A 7,000 kg generator rotor hangs from this upper shaft. It passes 250 kN down to a thrust collar, and 15 kN sideways at height 250. It turns at 600 r/min, 1,200 at runaway.

Heights in mm from the rotor joint:
- Joint: 200 spigot, under 5 high; eight M24 on 265, from below.
- Fixed floor at 42; jacks lift the rotor 4.
- The bearing bracket is lowered over the shaft; its bore is 208.
- Collar: bore 170, from 302 to 452, key 40 × 22 × 125.
- Split ring on the collar: 25 thick, bore 150.2, edges chamfered 1. It takes the thrust.
- Slip-ring hub: bore 110, from 615 to 797, key 28 × 16 × 100, held down by a plate with four M10 on 82.
- Two 11.6 field cables enter at the top and leave on opposite sides at height 18, where split cleats clamp them. Each pair of cleats is 34 high, 15 deep and 26 across, and is drawn shut by two M5, 23 apart at radius 155.

50 a year.

Bracket, collar and hub go on from above, so the diameters step down: 180, 170, 168, 140, then 110. The 180 body passes the bracket's bore with 14 a side.

The split ring sits in a groove of 150. There the shaft carries 250,000/15,700 = 16 MPa. The ring presses on the shoulder above over about 3,900 mm², or 64 MPa, so plain C45 serves.

The collar's seat is 0.06 oversize for a shrink fit, which centres it. The top ends at 795, 2 below the hub's, so that the plate clamps the hub.

The flange is 330 across and 36 thick. Jacked up 4, it still clears the floor by 2.

The cables run down a 50 bore. Below, it opens with an 18 radius into a room of 88, so they bend smoothly toward two 18 holes. The holes' inner mouths lie 3 below the room's roof, where a sharp edge would chafe the cables, so they are rounded to 2. Steps in the rim seat their cleats.

The shaft is turned, gun-drilled, milled, ground at both seats and balanced. No wheel can grind a sharp inner corner, so each seat has a relief turned at its foot, at 302 and 615, 0.4 deep and 3 wide, with a radius of 0.8. The radius rises 0.4 above the seat; the chamfers in the bores, 1 wide in the collar and 2 in the hub, clear it.

The part in build123d (millimetres):

```python
"""Shaft. The solid's origin is the rotor joint; the constants' heights (_Z, _TOP and the keys' z) count from 3 below it."""

from build123d import *

BLIND = {4: 9, 5: 16, 6: 16, 8: 22, 10: 24, 12: 24}  # depth of a blind tapped hole
EDGE = 1
BIG_EDGE = 2
SHRINK = 0.06
SHAFT_Z, FLANGE_D, FLANGE_T, FLANGE_RECESS_D, FLANGE_RECESS, FLANGE_BOLT_R, FLANGE_BOLT = 3, 330, 36, 200, 5, 132.5, 24
SHAFT_D, SHAFT_BORE, SHAFT_FILLET, COLLAR_BORE, GROOVE_D, SHAFT_HEAD_D, SHAFT_NECK_D, HUB_BORE = 180, 50, 12, 170, 150, 168, 140, 110
COLLAR_SEAT_Z, COLLAR_TOP, LOCK_T, SHAFT_HEAD_TOP, HUB_Z, SHAFT_TOP = 305, 455, 25, 520, 618, 798
NECK_FILLET = 5
GRIND_RELIEF, GRIND_RELIEF_W, GRIND_RELIEF_R = 0.4, 3, 0.8  # turned at the foot of each ground seat, for the wheel to run out
COLLAR_KEY = dict(w=40, h=22, l=125, shaft=13, hub=9.4, z=380)  # DIN 6885 A
HUB_KEY = dict(w=28, h=16, l=100, shaft=10, hub=6.4, z=708)  # DIN 6885 A
PADS = 8
HUB_PLAY = 0.12  # on the shaft; the slip rings, shrunk on the hub, close its bore by 0.07 of it
END_SCREW_R = 41
LEAD_ROOM_D = 88
LEAD_ROOM_H = 30
LEAD_BELL = 18
LEAD_EXIT_D = 18
LEAD_EXIT_Z = SHAFT_Z + FLANGE_T / 2
RIM_STEP_R = 147
RIM_STEP_Y = 13
RIM_CLEAT_R = 155
RIM_SCREW_PITCH = 23


def around(count, first=0):
    return [first + 360 * k / count for k in range(count)]


BOTH = (-1, 1)
GAP_AS = around(PADS, 180 / PADS)
DIAGONAL_AS = around(4, 45)
HALF_AS = around(2)


def upright(angle, r=0, z=0, side=0):
    """A place with x pointing outward and z up."""
    return Rot(0, 0, angle) * Pos(r, side, z)


def outward(angle, r=0, z=0, side=0):
    """A place with z pointing outward and y up."""
    return upright(angle, r, z, side) * Plane.YZ.location


def circle_of(angles, r, z=0):
    return Locations(*[upright(a, r, z) for a in angles])


def section(*points, base=0):
    """The half section of a round piece from (radius, height) corners; base is the height of its origin."""
    with BuildSketch(Plane.XZ) as half:
        Polygon(*[(r, z - base) for r, z in points], align=None)
    return half.sketch


def key_outline(key):
    with BuildSketch() as outline:
        SlotOverall(key["l"], key["w"], rotation=90)
    return outline.sketch


def rim_screws(side):
    """Places on the axes of the screws that close the cleats in the flange's rim, that far across the leads."""
    return [upright(a, RIM_CLEAT_R, LEAD_EXIT_Z + end * RIM_SCREW_PITCH / 2) * outward(90, side) for a in HALF_AS for end in BOTH]


flange_top, groove_top = SHAFT_Z + FLANGE_T, COLLAR_TOP + LOCK_T
collar_foot_d, hub_foot_d = COLLAR_BORE + SHRINK - 2 * GRIND_RELIEF, HUB_BORE - HUB_PLAY - 2 * GRIND_RELIEF
steps = [(FLANGE_D, SHAFT_Z, flange_top), (SHAFT_D, flange_top, COLLAR_SEAT_Z),
         (collar_foot_d, COLLAR_SEAT_Z, COLLAR_SEAT_Z + GRIND_RELIEF_W / 2),  # each relief slopes up to its seat over its other half
         (COLLAR_BORE + SHRINK, COLLAR_SEAT_Z + GRIND_RELIEF_W, COLLAR_TOP),
         (GROOVE_D, COLLAR_TOP, groove_top), (SHAFT_HEAD_D, groove_top, SHAFT_HEAD_TOP), (SHAFT_NECK_D, SHAFT_HEAD_TOP, HUB_Z),
         (hub_foot_d, HUB_Z, HUB_Z + GRIND_RELIEF_W / 2), (HUB_BORE - HUB_PLAY, HUB_Z + GRIND_RELIEF_W, SHAFT_TOP)]
with BuildPart() as shaft:
    revolve(section((SHAFT_BORE / 2, SHAFT_Z), *[(d / 2, z) for d, low, high in steps for z in (low, high)], (SHAFT_BORE / 2, SHAFT_TOP), base=SHAFT_Z), Axis.Z)

    def rim(d, z):
        return [e for e in shaft.edges().filter_by(GeomType.CIRCLE) if abs(2 * e.radius - d) < 0.1 and abs(e.arc_center.Z + SHAFT_Z - z) < 0.1]

    fillet(rim(SHAFT_D, flange_top), SHAFT_FILLET)
    fillet(rim(SHAFT_NECK_D, SHAFT_HEAD_TOP), NECK_FILLET)
    fillet(rim(collar_foot_d, COLLAR_SEAT_Z) + rim(hub_foot_d, HUB_Z), GRIND_RELIEF_R)
    fillet(rim(GROOVE_D, COLLAR_TOP) + rim(GROOVE_D, groove_top), EDGE)
    chamfer(rim(FLANGE_D, flange_top) + rim(SHAFT_HEAD_D, SHAFT_HEAD_TOP) + rim(HUB_BORE - HUB_PLAY, SHAFT_TOP) + rim(COLLAR_BORE, COLLAR_TOP), BIG_EDGE)
    Hole(FLANGE_RECESS_D / 2, FLANGE_RECESS)
    with Locations(upright(90)):  # keeps the seam of the solid's round wall clear of the leads' holes, whose mouths are rounded
        Hole(LEAD_ROOM_D / 2, LEAD_ROOM_H)
    fillet(rim(SHAFT_BORE, SHAFT_Z + LEAD_ROOM_H), LEAD_BELL)  # an old lead draws the new one round it, with the shaft on its rotor
    with circle_of(HALF_AS, RIM_STEP_R), Locations((0, -RIM_STEP_Y)):  # steps for the cleats
        Box(FLANGE_D, FLANGE_D, FLANGE_T, align=Align.MIN, mode=Mode.SUBTRACT)
    with Locations(*[outward(a, RIM_STEP_R, LEAD_EXIT_Z - SHAFT_Z) for a in HALF_AS]):
        Hole(LEAD_EXIT_D / 2, RIM_STEP_R - SHAFT_BORE / 2)
    middles = [(e, e @ 0.5) for e in shaft.edges()]
    mouths = [e for e, p in middles if abs(p.X) < LEAD_ROOM_D / 2 + EDGE and max(abs(p.Y), abs(p.Z + SHAFT_Z - LEAD_EXIT_Z)) < LEAD_EXIT_D / 2 + EDGE]
    fillet(mouths, BIG_EDGE)  # the leads bend over these edges
    with Locations((0, 0, -SHAFT_Z)), Locations(*rim_screws(-RIM_STEP_Y)):
        Hole(5 / 2, BLIND[5])
    with circle_of(GAP_AS, FLANGE_BOLT_R):  # the rotor's hub is bolted on from below
        Hole(FLANGE_BOLT / 2, FLANGE_T)
    for key, d in ((COLLAR_KEY, COLLAR_BORE), (HUB_KEY, HUB_BORE)):
        extrude(outward(0, d / 2 - key["shaft"], key["z"] - SHAFT_Z) * key_outline(key), amount=key["h"], mode=Mode.SUBTRACT)
    with circle_of(DIAGONAL_AS, END_SCREW_R, SHAFT_TOP - SHAFT_Z):
        Hole(10 / 2, BLIND[10])

result = shaft.part
```
